One screw raises our lab jack by pushing a nut away from a thrust bearing. Positions run from its far end toward the knob, in mm:

- 0 to 8: bush, 8 bore.
- 8.5 to 50.5: stop sleeve, 8 bore, on a 3 mm cross pin at 12.5.
- M12 x 1.75 nut, 22 long: from 50.5 to 72.5 when high, 125.5 to 147.5 when low. The screw must stop it at 147.5.
- 151.5 to 157: thrust bearing, 10 x 18.
- To 169: bush, 10 bore.
- 169.1 to 177.1: collar, 10 bore, M4 set screw at its middle, tip 4 from the axis.
- A 10 bore bush slides between 224 and 306.
- 307 to 333: knob, 10 bore, M5 set screw at 314.

The payload's thrust is 584 N toward the bearing, and with friction the knob takes about 1 N m. Dry room, bare hands. Fifty a year.

Everything slides on from one end or the other, so the diameters step down both ways from a single shoulder. The shoulder is 15 mm across, from 147.5 to 151.5. One face pushes the thrust bearing, and the other stops the nut.

The bare shaft is handled, so I turn it from 303 stainless and passivate it. The M12 thread runs from 51 to 143.5, then a relief of 9.5 mm lets the tool run out. That is the thinnest section under the payload's thrust: 584 N / 71 mm² = 8 MPa.

The far end is 7.94 mm, below the thread's core, so the nut passes over it. The bearing seat is 9.99 mm for a close fit, and the rest of the shaft 9.94 mm, free in its bushes.

A 3 mm cross hole takes the sleeve's pin. A notch 1 mm deep holds the collar's screw, and a flat 0.5 mm deep keeps the knob from slipping. The shaft is 331 mm long and ends just inside the knob.

The model, in OpenSCAD:

```openscad
// Lift screw.

$fn = 96;

RUN = 0.06;
SEAT = 0.01;
EDGE = 0.5;
END_PLAY = 0.1;
FLAT = 0.5;
PIVOT_SPAN = 160;
FLANGE_T = 1;
BAR_T = 16;
ROD_D = 10;
NOTCH = 1;  // the collar's set screw stands in a notch
NOTCH_PLAY = 0.2;
LIFT_D = 12;
END_D = 8;
THRUST_T = 5.5;
THRUST_RING = 1.5;
THRUST_SINK = 5;
SHOULDER_D = 15;
SHOULDER_T = 4;
COLLAR_L = 8;
STOP_L = 42;
STOP_PIN_D = 3;
STOP_PIN_AT = 4;
THRUST_Z = PIVOT_SPAN - BAR_T / 2 + THRUST_SINK - THRUST_T;
SHOULDER_Z = THRUST_Z - SHOULDER_T;
COLLAR_Z = PIVOT_SPAN + BAR_T / 2 + FLANGE_T + END_PLAY;
STOP_Z = 8.5;
LIFT_RELIEF = 4;
LIFT_RELIEF_D = 9.5;
LIFT_FLAT_Z = 309;
LIFT_L = 331;
LIFT_THREAD_Z = STOP_Z + STOP_L + EDGE;
eps = 0.01;

// Revolves an outline of [diameter, z] about z.
module turned(outline) {
    rotate_extrude()
        polygon(concat(
            [[0, outline[0][1]]],
            [for (p = outline) [p[0] / 2, p[1]]],
            [[0, outline[len(outline) - 1][1]]]
        ));
}

// One diameter of a turned outline, with a chamfer at either end.
function land(d, z0, z1, start = 0, end = 0) = concat(
    start > 0 ? [[d - 2 * start, z0]] : [],
    [[d, z0 + start], [d, z1 - end]],
    end > 0 ? [[d - 2 * end, z1]] : []
);

LIFT_END = concat(
    land(END_D - RUN, 0, LIFT_THREAD_Z, start = EDGE),
    land(LIFT_D, LIFT_THREAD_Z, SHOULDER_Z - LIFT_RELIEF, start = 1.2)
);
LIFT_SHAFT = concat(
    land(ROD_D - SEAT, THRUST_Z, THRUST_Z + 2 * THRUST_RING),  // seat of the thrust bearing
    land(ROD_D - RUN, THRUST_Z + THRUST_T, LIFT_L, end = EDGE)
);

difference() {
    turned(concat(
        LIFT_END,
        land(LIFT_RELIEF_D, SHOULDER_Z - LIFT_RELIEF, SHOULDER_Z),
        land(SHOULDER_D, SHOULDER_Z, THRUST_Z),
        LIFT_SHAFT
    ));

    translate([-ROD_D / 2, ROD_D / 2 - FLAT, LIFT_FLAT_Z])
        cube([ROD_D, ROD_D, LIFT_L - LIFT_FLAT_Z + eps]);

    translate([0, ROD_D - NOTCH, COLLAR_Z + COLLAR_L / 2])
        cube([ROD_D, ROD_D, 4 + NOTCH_PLAY], center = true);

    translate([0, 0, STOP_Z + STOP_PIN_AT])
        rotate([90, 0, 0])
            cylinder(d = STOP_PIN_D, h = END_D + 2 * eps, center = true);
}
```
